This part carries a five-key finger exerciser, 100,000 a year. Take z = 0 as the plane where a soft sole's rim meets it from below; the sole's pocket is 98.8 x 16.5 mm and 6.6 mm deep, with a groove 3.2 mm down. At x = 0, ±20.5 and ±41 mm it holds upright posts by knurled feet, 6.2 mm long and up to 4.5 mm across, which end at z = -5.2. On each post a thumb nut, 13.3 mm across and 4.2 mm thick, rests at z = 1 and climbs 6 mm; fingers turn it from front and back, and its top edge must be readable. A housing sits at z = 14, its ends rounded to 10 mm about the outer posts and leaning in by 2.5° as they rise; it is fastened from below by 2.2 mm tapping screws with 4.2 mm heads at x = ±10.25 and ±30.75, and located at each end in a gap 2.5 mm wide, from x = 47 to 49.4 mm. Loads: 38 N down, 150 N up and 0.2 N·m of twist on a post; 104 N up and 120 N down on the housing, and 50 N sideways on a raised key at z = 52.75, along or across the row, which the housing passes on.

Floor, pillars and post sockets can be one ABS injection moulding, with two side slides for the scale lines and the sole's bead.

The nuts leave 7.2 mm between them, so the pillars are 6.7 mm wide, 0.25 mm clear of each nut. At 10.6 mm deep they let the nut stand 1.35 mm proud front and back. They are hollow, with walls of about 1.1 mm at the sides and 1.5 mm front and back, and a 2 mm deck under which the screw heads bear. That leaves the heads only 0.1 mm a side. If one pillar alone took the 50 N push across the row, its foot would see 50 N x 50.75 mm / 95 mm³ = 27 MPa, against about 40 MPa for ABS. Along the row a pillar has only 62 mm³, and that sum would give 41 MPa; but there the four pillars stand in line and keep the housing from tipping by push and pull, under 30 N each. Even if one of them took all 50 N at its top, its foot would see 50 N x 12 mm / 62 mm³ = 10 MPa.

Each post is pressed into a blind hole, 4.0 mm at its floor and 4.1 mm at its mouth, in an 8.6 mm boss. The 1.4 mm under the hole takes the downward push; the knurl's grip takes the pull and the twist, and needs a test of both. A tongue 2.2 mm wide on each end post enters the housing's gap.

The skirt is cored to a wall of about 1.6 mm. Its bead stands 0.7 mm out and catches the sole's groove.

CAD program (FreeCAD, mm):

```python
"""Base. Origin: the middle of the flange's underside."""

from math import radians, tan
import FreeCAD as App
import Part
from FreeCAD import Vector

LENGTH, DEPTH = 105, 22
KEYS, KEY_PITCH = 5, 20.5
DRAFT = 0.5
KEYS_X = [(i - (KEYS - 1) / 2) * KEY_PITCH for i in range(KEYS)]
PILLARS_X = [x + KEY_PITCH / 2 for x in KEYS_X[:-1]]
FLANGE_T, FLANGE_EDGE = 2, 1.2
WINDOW_H = 12
PILLAR_W, GUSSET_H = 6.7, 2.7
PILLAR_D, GUSSET_REACH = 10.6, 9.3
GUSSET_T = 1.1
TICKS, TICK_FIRST, TICK_PITCH, TICK_SHORT, TICK_GROWTH, TICK_T, TICK_PROUD = 6, 3.5, 1.4, 3.2, 0.4, 0.6, 0.25
RECESS_D, RECESS_H = 13.7, 1
SKIRT_INSET, SKIRT_H, FLOOR_T = 2.5, 6.6, 0.8
BEAD, BEAD_H, BEAD_Z = 0.7, 1.6, -3.2  # holds the sole
POST_BOSS_D, POST_HOLE_D = 8.6, 4  # the post's knurl is pressed in
CORE_W, CORE_D, CORE_CORNER, DECK_T = 4.6, 7.6, 1, 2  # hollow of a pillar
TONGUE_X, TONGUE_T, TONGUE_W, TONGUE_H = 7.6, 1.2, 2.2, 2  # locates the housing on an end post
HOUSING_TAPER = 2.5
BULGE_R = 10
LOWER_EDGE = 0.5
WALL, RIB_T, INSIDE_EDGE, SMALL_EDGE = 1.6, 1.1, 0.6, 0.3
CLEARANCE_D = 2.6
FOOT_L = 6.2

ORIGIN, UP, DOWN = Vector(0, 0, 0), Vector(0, 0, 1), Vector(0, 0, -1)


def lean(height, angle=DRAFT):
    """How far a drafted wall moves in over its height."""
    return height * tan(radians(angle))


def rim(solid, z):
    """The edges of a solid that lie level at a height."""
    return [e for e in solid.Edges if all(abs(v.Z - z) < 1e-5 for v in e.Vertexes)]


def polygon_face(points):
    """A flat face from its corners."""
    return Part.Face(Part.makePolygon(points + points[:1]))


def stadium(inset, z, height, draft=0):
    """The outline of the flange, set in all round, extruded up or down from z; draft narrows it."""
    x = (LENGTH - DEPTH) / 2
    near = DEPTH / 2 - inset
    far = near - lean(abs(height), draft)
    top = z + height
    middle = polygon_face(
        [Vector(-x, -near, z), Vector(-x, near, z), Vector(-x, far, top), Vector(-x, -far, top)]
    ).extrude(Vector(2 * x, 0, 0))
    end = polygon_face(
        [Vector(x, 0, z), Vector(x, -near, z), Vector(x, -far, top), Vector(x, 0, top)]
    ).revolve(Vector(x, 0, 0), UP, 180)
    return middle.multiFuse([end, end.rotated(ORIGIN, UP, 180)]).removeSplitter()


def drafted_box(width, depth, height, draft_x=DRAFT, draft_y=DRAFT):
    """A box centred on the origin that narrows upwards, or downwards if the height is negative."""
    w, d, h = width / 2, depth / 2, abs(height)
    w2, d2 = w - lean(h, draft_x), d - lean(h, draft_y)
    box = Part.makeWedge(-w, 0, -d, -d2, -w2, w, h, d, d2, w2)
    return box.rotated(ORIGIN, Vector(1, 0, 0), 90 if height > 0 else -90)


def skirt():
    """The outside of the base's skirt with its bead, which the sole is stretched over."""
    low, high = BEAD_Z - BEAD_H / 2, BEAD_Z + BEAD_H / 2
    bead = stadium(SKIRT_INSET - BEAD, low, BEAD_H)
    bead = bead.makeFillet(LOWER_EDGE, rim(bead, low) + rim(bead, high))
    form = stadium(SKIRT_INSET, 0, -SKIRT_H, DRAFT)
    form = form.makeFillet(LOWER_EDGE, rim(form, -SKIRT_H))
    return form.fuse(bead)


def end_post():
    """The right end post carries the housing's cone on down; its tongue enters between the housing's ribs."""
    cone = Part.makeCone(BULGE_R + lean(WINDOW_H, HOUSING_TAPER), BULGE_R, WINDOW_H)
    tongue = Part.makeBox(
        TONGUE_T, TONGUE_W, TONGUE_H, Vector(TONGUE_X - TONGUE_T / 2, -TONGUE_W / 2, WINDOW_H)
    )
    tongue = tongue.makeChamfer(SMALL_EDGE, rim(tongue, WINDOW_H + TONGUE_H))
    return (
        drafted_box(PILLAR_W, PILLAR_D, WINDOW_H)
        .translated(Vector(KEY_PITCH / 2, 0, 0))
        .common(cone.rotated(ORIGIN, UP, 180))
        .fuse(tongue)
    )


def tick(length):
    """A scale mark that passes right through a pillar and stands proud on both sides."""
    x, r, y = (length - TICK_T) / 2, TICK_T / 2, -PILLAR_D / 2 - TICK_PROUD
    a, b, c, d = Vector(-x, y, -r), Vector(x, y, -r), Vector(x, y, r), Vector(-x, y, r)
    outline = Part.Wire([
        Part.LineSegment(a, b).toShape(),
        Part.Arc(b, Vector(x + r, y, 0), c).toShape(),
        Part.LineSegment(c, d).toShape(),
        Part.Arc(d, Vector(-x - r, y, 0), a).toShape(),
    ])
    return Part.Face(outline).extrude(Vector(0, -2 * y, 0))


def core():
    """The hollow of a pillar, with rounded corners, standing on the origin."""
    height = FLOOR_T + FLANGE_T + WINDOW_H - DECK_T
    x, y = CORE_W / 2 - CORE_CORNER, CORE_D / 2 - CORE_CORNER
    corners = []
    for i, (cx, cy) in enumerate([(x, y), (-x, y), (-x, -y), (x, -y)]):
        at = Vector(cx, cy, 0)
        corner = Part.makeCone(CORE_CORNER, CORE_CORNER - lean(height), height, at, UP, 90)
        corners.append(corner.rotated(at, UP, 90 * i))
    lengthwise = drafted_box(2 * x, CORE_D, height, draft_x=0)
    crosswise = drafted_box(CORE_W, 2 * y, height, draft_y=0)
    return lengthwise.multiFuse([crosswise] + corners).removeSplitter()


base = stadium(0, 0, FLANGE_T)
base = base.makeFillet(FLANGE_EDGE, rim(base, FLANGE_T))

# Cored skirt, with a ribbed boss under each key
cavity = stadium(SKIRT_INSET + WALL, -FLOOR_T, -SKIRT_H, -DRAFT)
cavity = cavity.makeFillet(INSIDE_EDGE, rim(cavity, -FLOOR_T))
boss_h = SKIRT_H - FLOOR_T
bosses, ribs = [], []
for x in KEYS_X:
    at = Vector(x, 0, -FLOOR_T)
    boss = Part.makeCone(POST_BOSS_D / 2, POST_BOSS_D / 2 - lean(boss_h), boss_h, at, DOWN)
    bosses.append(boss.rotated(at, UP, 90))  # its seam lies inside the rib
    rib = drafted_box(RIB_T + 2 * lean(SKIRT_H), DEPTH - 2 * SKIRT_INSET - WALL, -boss_h)
    ribs.append(rib.translated(at))
base = base.fuse(skirt()).cut(cavity).multiFuse(bosses + ribs).removeSplitter()

# Pillars with their scales and gussets, and the end posts
pillar = drafted_box(PILLAR_W, PILLAR_D, WINDOW_H)
base = base.multiFuse([pillar.translated(Vector(x, 0, FLANGE_T)) for x in PILLARS_X])
ticks = []
for i in range(TICKS):
    mark = tick(TICK_SHORT + i * TICK_GROWTH)
    ticks += [mark.translated(Vector(x, 0, FLANGE_T + TICK_FIRST + i * TICK_PITCH)) for x in PILLARS_X]
base = base.multiFuse(ticks)
heel = PILLAR_D / 2 - lean(WINDOW_H)
gusset = polygon_face([
    Vector(-GUSSET_T / 2, -GUSSET_REACH, FLANGE_T),
    Vector(-GUSSET_T / 2, GUSSET_REACH, FLANGE_T),
    Vector(-GUSSET_T / 2, heel, FLANGE_T + GUSSET_H),
    Vector(-GUSSET_T / 2, -heel, FLANGE_T + GUSSET_H),
]).extrude(Vector(GUSSET_T, 0, 0))
base = base.multiFuse([gusset.translated(Vector(x, 0, 0)) for x in PILLARS_X])
post = end_post().translated(Vector(KEYS_X[-1], 0, FLANGE_T))
base = base.fuse(post).fuse(post.rotated(ORIGIN, UP, 180)).removeSplitter()

# Hollows of the pillars, and the screw holes in their decks
hollow = core()
for x in PILLARS_X:
    base = base.cut(hollow.translated(Vector(x, 0, -FLOOR_T)))
    base = base.cut(Part.makeCylinder(CLEARANCE_D / 2, DECK_T, Vector(x, 0, FLANGE_T + WINDOW_H - DECK_T)))

# A recess for each nut, and a blind hole whose floor bears the post
for x in KEYS_X:
    at = Vector(x, 0, FLANGE_T - RECESS_H)
    base = base.cut(Part.makeCylinder(RECESS_D / 2, RECESS_H, at))
    base = base.cut(Part.makeCone(POST_HOLE_D / 2 + lean(FOOT_L), POST_HOLE_D / 2, FOOT_L, at, DOWN))

result = base.removeSplitter()
Part.show(result)
```
